This part carries the free end of a ball screw that shifts a carriage under a vehicle frame. All heights are from the screw's axis.

- Bearing 6002 (15 × 32 × 9) on the screw's journal, its side toward the nut level with this part's face on that side. The screw must be free to grow lengthwise; its other end is fixed.
- Above: two faced pads, 29 mm up and 58 mm either side, with M8 threads that open downward. A key reaches them only from below.
- A spiral screw cover, 46 mm outside, rests against the face toward the nut.
- Two buffer posts with M6 studs, 12 mm long, stand on that face, 46 mm either side and 8 mm down.
- The carriage can press on the buffers with the drive's peak of 7,000 N.
- Moving parts pass 73.5 mm either side and 37 mm below.
- Wet, dusty surroundings; ten a year.

With ten a year, a block milled from 6061 is simpler than a welded bracket and holds the bearing bore square to the face. It measures 144 × 60 × 25 mm, which leaves 1.5 mm at each side and 6 mm below to the moving parts.

The 32 mm seat is deeper than the bearing needs: 5 mm stays free behind the outer ring, so the screw can lengthen. A recess 46.5 mm across and 1.5 mm deep centres the cover.

The buffers push 37 mm below the pads. That is 7,000 × 37 = 259 N m, tipping a foot 25 mm deep. The two M8 screws lie in its middle, so each must hold 259 / 0.0125 / 2 = 10.4 kN, within an M8's preload of about 17 kN in class 8.8. Friction alone does not keep the foot from sliding: at 0.15 the two screws hold 2 × 17 × 0.15 = 5.1 kN of the 7. At the drive's peak the block can slip by the play in its 9 mm holes, 1 mm at most, until the screws bear. They carry even the whole push, 3.5 kN each, but the block must then be lined up again. So the screws must be of class 10.9, tightened to 25 kN, which holds 2 × 25 × 0.15 = 7.5 kN by friction, with hardened washers 15 mm across that keep their heads from sinking into the aluminium. They run the full height from below, with heads sunk 9 mm into the lower edge, clear of the carriage. The buffer posts screw into M6 threads right through the block.

The part in FreeCAD (millimetres):

```python
"""Float pedestal. The origin lies on the screw's axis, in the face away from the nut; y points up, and z toward the nut."""

import FreeCAD as App
import Part
from FreeCAD import Vector

SCREW_Z = 447
SCREW_COVER = (27, 46)
COVER_SEAT = 1.5
PEDESTAL_HALF = 72
PEDESTAL_T = 25
PEDESTAL_HOLE_X = 58
PEDESTAL_PASSAGE = 28
FLOAT_SEAT = 14
STOP_POST_X = 46
STOP_DROP = 8
PAD_T = 4
PEDESTAL_LOW = -31
PEDESTAL_SINK = (15, 9)
FLOAT = (15, 32, 9)
FRAME_TOP = 510
CROSS_TUBE = (60, 30)
LEAD_IN = 0.5
CLEAR = {3: 3.4, 4: 4.5, 5: 5.5, 6: 6.6, 8: 9, 10: 11, 12: 13.5}  # ISO 273 medium clearance holes
UP = Vector(0, 0, 1)
DOWN = Vector(0, 0, -1)
BACKWARD = Vector(0, 1, 0)
SIDES = (-1, 1)


def pair_of(pitch, y=0, z=0):
    return [Vector(s * pitch / 2, y, z) for s in SIDES]


def drill(shape, points, way, d, depth):
    """Plain holes; a thread that runs right through is such a hole at its major diameter."""
    return shape.cut([Part.makeCylinder(d / 2, depth, p, way) for p in points])


def fit_bore(shape, mouth, way, d, depth):
    """A bored seat with a lead-in."""
    lead_in = Part.makeCone(d / 2 + LEAD_IN, d / 2, LEAD_IN, mouth, way)
    seat = Part.makeCylinder(d / 2, depth - LEAD_IN, mouth + way * LEAD_IN, way)
    return shape.cut(lead_in.fuse(seat))


PEDESTAL_TOP = FRAME_TOP - CROSS_TUBE[1] - PAD_T - SCREW_Z
PEDESTAL_MOUTHS = pair_of(2 * PEDESTAL_HOLE_X, PEDESTAL_LOW, PEDESTAL_T / 2)


def pedestal(bore, mouth, floor):
    """Feature: a block that is screwed to the frame's pads from below, with a bearing seat that opens toward the nut, and holes for two buffer posts."""
    shape = Part.makeBox(2 * PEDESTAL_HALF, PEDESTAL_TOP - PEDESTAL_LOW, PEDESTAL_T,
                         Vector(-PEDESTAL_HALF, PEDESTAL_LOW, 0))
    for y, radius in ((PEDESTAL_LOW, 4), (PEDESTAL_TOP, 1)):
        corners = [e for e in shape.Edges
                   if abs(e.CenterOfMass.y - y) < 1e-4 and abs(e.CenterOfMass.z - PEDESTAL_T / 2) < 1e-4]
        shape = shape.makeFillet(radius, corners)
    shape = fit_bore(shape, Vector(0, 0, mouth), DOWN, bore, mouth - floor)
    shape = drill(shape, [Vector(0, 0, 0)], UP, PEDESTAL_PASSAGE, PEDESTAL_T)
    shape = drill(shape, pair_of(2 * STOP_POST_X, -STOP_DROP), UP, 6, PEDESTAL_T)
    shape = drill(shape, PEDESTAL_MOUTHS, BACKWARD, CLEAR[8], PEDESTAL_TOP - PEDESTAL_LOW)
    return drill(shape, PEDESTAL_MOUTHS, BACKWARD, *PEDESTAL_SINK)


block = pedestal(FLOAT[1], PEDESTAL_T - COVER_SEAT, PEDESTAL_T - FLOAT_SEAT)
block = drill(block, [Vector(0, 0, PEDESTAL_T)], DOWN, SCREW_COVER[1] + 0.5, COVER_SEAT)

result = block.removeSplitter()
Part.show(result)
```
